In a seed spreader, one part has to line up the disc's shaft, the drive motor and the seed gate. Heights are from the deck's underside, on the disc's axis.

- The plastic housing has a hub with a 22.00 mm bore, from 0 to 30. The part must not turn or slip in it.
- Two 688 bearings (16 mm outside, 5 mm wide) lie at −6 to −1 and 29 to 34. The disc's weight hangs on the lower one.
- The drive motor, 45 mm across, stands at height 34, with four M3 threads in its base on a 37 mm circle. It passes back up to 4.5 N·m.
- The gate is a 3 mm plate with a 22.25 mm bore. It turns through 55° at −3.4 to −0.4, may float between −4 and the deck, and has to come off for service.

Seed dust and damp all round. 20,000 a year.

All these fits share one axis, so I turn them on one piece of 6061 bar. Plastic alone wouldn't hold two small bearings true.

The bore is 15.99 mm, a light press for both bearings. At the bottom a 2 mm lip with a 13 mm hole carries the lower bearing, and with it the disc. The motor's base closes the top.

Outside, the upper length is knurled to about 22.08 mm and pressed into the 22 mm hub. The motor's 4.5 N·m is only 410 N at that radius, spread over 30 mm of grip. A 45 mm flange, 4 mm thick, rests on the hub and has four 3.4 mm holes for the motor's screws.

Below the deck the sleeve stays smooth at 22.0 mm and is the gate's journal. A groove of 21 mm diameter, just under the gate, takes a standard circlip, which stops the gate at −3.6. It still leaves 2.5 mm of wall outside the bearing.

The part in build123d (millimetres):

```python
"""Bearing sleeve. Knurled, and pressed into the housing's hub: two 688 bearings inside, the drive on top, the gate's journal and circlip below. The deck's underside is at z = 96."""

import math
from collections import namedtuple
from build123d import *

DECK_Z = 96
GATE_Z = 92.6
SLEEVE_D = 22
SLEEVE_Z0 = 88
SLEEVE_Z1 = 130
DRIVE_PCD = 37
CIRCLIP_GROOVE = (GATE_Z - 0.1, 1.3, 21)  # top, width, diameter: DIN 471
TAP_DRILL = {3: 2.5, 4: 3.3, 5: 4.2, 6: 5, 8: 6.8}
CUT = Mode.SUBTRACT
ACROSS = Plane((0, 0, 0), (1, 0, 0), (0, -1, 0))  # sketches in x and z; heights run toward -y


def sin(angle):
    return math.sin(math.radians(angle))


def cos(angle):
    return math.cos(math.radians(angle))


def tan(angle):
    return math.tan(math.radians(angle))


def polar(radius, angle):
    return radius * cos(angle), radius * sin(angle)


def rect(x0, x1, y0, y1):
    (x0, x1), (y0, y1) = sorted((x0, x1)), sorted((y0, y1))
    return [(x0, y0), (x1, y0), (x1, y1), (x0, y1)]


def outline(points, radius=0, inset=0):
    """A polygon with rounded corners (a third number is that corner's own radius), drawn inset inside its points."""
    corners = [Vector(p[0], p[1]) for p in points]
    sense = math.copysign(1, sum(a.cross(b).Z for a, b in zip(corners, corners[1:] + corners[:1])))
    arcs = []
    for k, corner in enumerate(corners):
        before, after = (corner - corners[k - 1]).normalized(), (corners[(k + 1) % len(corners)] - corner).normalized()
        turn = sense * math.atan2(before.cross(after).Z, before.dot(after))
        inward = Vector(0, 0, sense).cross(before + after).normalized()
        corner += inward * inset / math.cos(turn / 2)
        r = points[k][2] if len(points[k]) > 2 else radius
        r = max(r - inset * math.copysign(1, turn), 0.3) if r else 0
        run, rise = r * abs(math.tan(turn / 2)), math.copysign(r / math.cos(turn / 2) - r, turn)
        arcs.append((corner - before * run, corner + inward * rise, corner + after * run))
    edges = []
    for arc, following in zip(arcs, arcs[1:] + arcs[:1]):
        if (arc[0] - arc[2]).length > 1e-6:
            edges.append(Edge.make_three_point_arc(*arc))
        edges.append(Edge.make_line(arc[2], following[0]))
    return Face(Wire(edges))


def turned(profile, place=Location(), mode=Mode.ADD):
    """A profile of (radius, height) revolved about the z of place."""
    add(place * Solid.revolve(ACROSS * outline(profile), 360, Axis.Z), mode=mode)


def ring(bore, d, z0, z1, place=Location(), mode=Mode.ADD):
    turned(rect(bore / 2, d / 2, z0, z1), place, mode)


Bore = namedtuple("Bore", "place d depth thread reamed flat chamfer", defaults=(0, False, False, 0))  # z of place points out of the work


def drill(bores):
    holes = []
    for bore in bores:
        r = TAP_DRILL[bore.d] / 2 if bore.thread else bore.d / 2
        thread = [(bore.d / 2, -bore.thread), (r, -bore.thread)] if bore.thread else []
        point = 0 if bore.flat else r * tan(31)
        mouth = [(bore.d / 2 + bore.chamfer + 1, 1), (bore.d / 2, -bore.chamfer)] if bore.chamfer else [(bore.d / 2, 1)]
        holes.append(bore.place * Solid.revolve(ACROSS * outline([(0, 1), *mouth, *thread, (r, -bore.depth), (0, -bore.depth - point)]), 360, Axis.Z))
    add(holes, mode=CUT)


def sleeve_bores():
    return [Bore(Pos(*polar(DRIVE_PCD / 2, 45 + 90 * k), SLEEVE_Z1), 3.4, 5) for k in range(4)]


def sleeve_profiles():
    r, z0, z1 = SLEEVE_D / 2, SLEEVE_Z0, SLEEVE_Z1
    outside = [(r - 0.5, z0), (r, z0 + 0.5), (r, DECK_Z), (r + 0.04, DECK_Z + 1), (r + 0.04, z1 - 4), (22.5, z1 - 4), (22.5, z1)]
    return outside, [(8.4, z1), (7.995, z1 - 0.4), (7.995, z0 + 2), (6.5, z0 + 2), (6.5, z0)]  # 16 M7


top, width, d = CIRCLIP_GROOVE
with BuildPart() as sleeve:
    turned(sum(sleeve_profiles(), []))
    ring(d, SLEEVE_D + 2, top - width, top, mode=CUT)
    drill(sleeve_bores())

result = sleeve.part
```
